Sheet for the stator core of a 100 W servo motor. Sixty of them make a 30 mm stack, so 180,000 a year.

All sizes are from the motor's axis. Inside turns a ten-pole magnet rotor, 20 mm in diameter, at up to 6,000 rpm. Outside, an aluminium frame with a 37.00 mm bore is slipped on at 150 °C. It must still hold the stack when the motor runs 80 K warm. The frame has a groove 2.2 mm wide, reaching out to 19.5 mm radius, at 300°.

Twelve coils are wound in place, one to a tooth. Each needs 6.8 mm² of room on either side of its tooth. The winding needle wants a free lane of 1.2 mm, after a 0.2 mm paper liner on each wall. The stack has to hold together by itself before winding.

Ten poles at 6,000 rpm reverse the field at 500 Hz, so the core is built from thin electrical steel, 0.5 mm M400-50A. The quantity pays for a stamping die that also stacks.

The outside is 37.05 mm. Of its 0.05 mm of interference, about 0.034 is lost at 80 K, and the rest still grips. A tab 2 mm wide and 0.8 high keys the stack in the frame's groove. The bore of 20.8 mm leaves an air gap of 0.4 mm.

Twelve teeth of 2.6 mm carry the coils. The ring behind them is 1.7 mm wide, more than half a tooth, since each tooth's flux splits both ways. Slot mouths are 1.7 mm, which leaves 1.3 mm between liners for the needle.

Six half-sheared pegs of 0.8 mm lock each sheet into the last. They sit behind every second tooth, where the steel is widest.

The part in FreeCAD (millimetres):

```python
"""Lamination."""

import math

import FreeCAD as App
import Part
from FreeCAD import Vector

PRESS = 0.02  # interference of a press fit, on diameter
STATOR_D = 37
STATOR_BORE = 20.8
LAMINATION_T = 0.5
SHRINK = 0.05  # the frame goes on at 150 C, and still grips by 0.015 when the motor runs 80 K warm
TAB_ANGLE = 300
TAB_W = 2
TAB_H = 0.8
PEG_D, PEG_H, PEG_CIRCLE = 0.8, 0.25, 34.2  # half-sheared pegs, by which the die locks each sheet into the last
SLOTS, SLOT_FLOOR_D, TOOTH_W, SHOE_T, SLOT_OPENING, SLOT_R = 12, 33.6, 2.6, 0.9, 1.7, 0.25
TOOTH_ANGLES = [360 / SLOTS * k for k in range(SLOTS)]


def polar(radius, angle):
    return radius * math.cos(math.radians(angle)), radius * math.sin(math.radians(angle))


def spots(circle, angles):
    return [polar(circle / 2, angle) for angle in angles]


def turned(shape, angle):
    return shape.rotated(Vector(0, 0, 0), Vector(0, 0, 1), angle)


def upright_edges(shape):
    return [e for e in shape.Edges if e.BoundBox.ZLength > LAMINATION_T / 2]


def tab(play=0.0):
    """The laminations' key or, with play, its way in the frame."""
    width = TAB_W + play
    key = Part.makeBox(STATOR_D / 2 + TAB_H + play, width, LAMINATION_T, Vector(0, -width / 2, 0))
    return turned(key.makeFillet(0.3, upright_edges(key)), TAB_ANGLE)


def slot_corners(tooth, inner, outer):
    """Half the outline of the slot that lies on +x, between teeth of that width: under the shoe, and at the slot's floor."""
    corners = []
    for radius in (inner, outer):
        corners.append(polar(radius, 180 / SLOTS - math.degrees(math.asin(tooth / 2 / radius))))
    return corners


def slot_outline(inset=0.0):
    """The slot that lies on +x, with its mouth, that much inside the steel."""
    floor, mouth = SLOT_FLOOR_D / 2 - inset, SLOT_OPENING / 2 - inset
    (x0, y0), (x1, y1) = slot_corners(TOOTH_W + 2 * inset, STATOR_BORE / 2 + SHOE_T + inset, floor)
    points = [(x1, -y1), (x0, -y0), (x0, -mouth), (x0 - 2, -mouth), (x0 - 2, mouth), (x0, mouth), (x0, y0), (x1, y1)]
    sides = Part.makePolygon([Vector(x, y, 0) for x, y in points])
    arc = Part.Arc(Vector(x1, y1, 0), Vector(floor, 0, 0), Vector(x1, -y1, 0)).toShape()
    prism = Part.Face(Part.Wire(sides.Edges + [arc])).extrude(Vector(0, 0, LAMINATION_T))
    corners = [e for e in upright_edges(prism) if abs(e.CenterOfMass.y) > mouth + 0.01]
    return prism.makeFillet(SLOT_R - inset, corners)


PEG_SPOTS = spots(PEG_CIRCLE, TOOTH_ANGLES[::2])

# the disc's seam lies under the tab, and the bore's in the mouth of a slot
disc = turned(Part.makeCylinder((STATOR_D + SHRINK) / 2, LAMINATION_T), TAB_ANGLE)
bore = turned(Part.makeCylinder(STATOR_BORE / 2, LAMINATION_T), 180 / SLOTS)
slot = slot_outline()
slots = [turned(slot, 180 / SLOTS + angle) for angle in TOOTH_ANGLES]
lamination = disc.fuse(tab()).removeSplitter().cut([bore] + slots)

sockets = [Part.makeCylinder(PEG_D / 2, PEG_H, Vector(x, y, 0)) for x, y in PEG_SPOTS]
pegs = [Part.makeCylinder((PEG_D + PRESS) / 2, PEG_H, Vector(x, y, LAMINATION_T)) for x, y in PEG_SPOTS]
lamination = lamination.cut(sockets).fuse(pegs).removeSplitter()

result = lamination
Part.show(result)
```
